Three supports hold up the positive copper ring in a drone's power housing. Each stands on a 2 mm plastic floor, which lies on a 3 mm aluminium frame plate. Taking the floor's upper face as datum, the ring's underside is at 33 mm. The ring is 2 mm thick.

The supports stand on a 32 mm radius, with 4.5 mm holes in the plate, floor and ring. On the way up they pass inside the negative ring, whose bore is 84 mm.

The frame must stay isolated from both rings, at up to 50.4 V. Both rings with their sockets and plugs weigh about 0.6 kg and see 2 g on landing. The copper warms in flight. Total: 180 a year.

Isolation rules out a metal pillar, which would join the ring to the frame through its screws. The mechanical load is small: 0.6 kg at 2 g is 12 N, or 4 N a post. Glass-filled nylon insulates, stays stiff beside warm copper and holds a thread.

The post is a plain rod, 12 mm in diameter and 33 mm long, turned from bar. Its outside reaches a radius of 38 mm, so it clears the negative ring by 4 mm.

Each end has an M4 thread 11 mm deep. The drilled holes end in points about 14 mm down, which leaves nearly 5 mm of solid nylon between them. That keeps the two screws apart. Both ends are chamfered by 0.5 mm.

The part in FreeCAD (millimetres):

```python
"""Bus post."""

import FreeCAD as App
import Part
from FreeCAD import Vector

PITCH = {3: 0.5, 4: 0.7, 5: 0.8, 6: 1, 8: 1.25}
LEAD = 0.5  # chamfer at both ends
PLATE_T = 3
BOTTOM_Z = 470
FLOOR_Z = BOTTOM_Z + PLATE_T
RING_Z = (484, 508)
HOUSING_T = 2
BUS_POST_D, BUS_POST_L, BUS_POST_THREAD = 12, RING_Z[1] - FLOOR_Z - HOUSING_T, 11


def section(*points):
    """A half section (radius, height), to be revolved about z."""
    corners = [Vector(x, 0, z) for x, z in points]
    return Part.Face(Part.makePolygon(corners + corners[:1]))


def tap_drill_depth(d, depth):
    return depth + 3 * PITCH[d]


def tapped(d, depth):
    """A blind thread that runs down from z = 0, with the drilled room under it."""
    core, end = (d - PITCH[d]) / 2, tap_drill_depth(d, depth)
    profile = section((0, 0), (d / 2, 0), (d / 2, -depth), (core, -depth), (core, -end), (0, -end - 0.6 * core))
    return profile.revolve(Vector(0, 0, 0), Vector(0, 0, 1), 360)


d = BUS_POST_D
length = BUS_POST_L
thread = 4
depth = BUS_POST_THREAD

r = d / 2
profile = section((0, 0), (r - LEAD, 0), (r, LEAD), (r, length - LEAD), (r - LEAD, length), (0, length))
post = profile.revolve(Vector(0, 0, 0), Vector(0, 0, 1), 360)

# one thread from each end
hole = tapped(thread, depth)
top = hole.translated(Vector(0, 0, length))
bottom = hole.rotated(Vector(0, 0, 0), Vector(1, 0, 0), 180)

result = post.cut(top).cut(bottom)
Part.show(result)
```
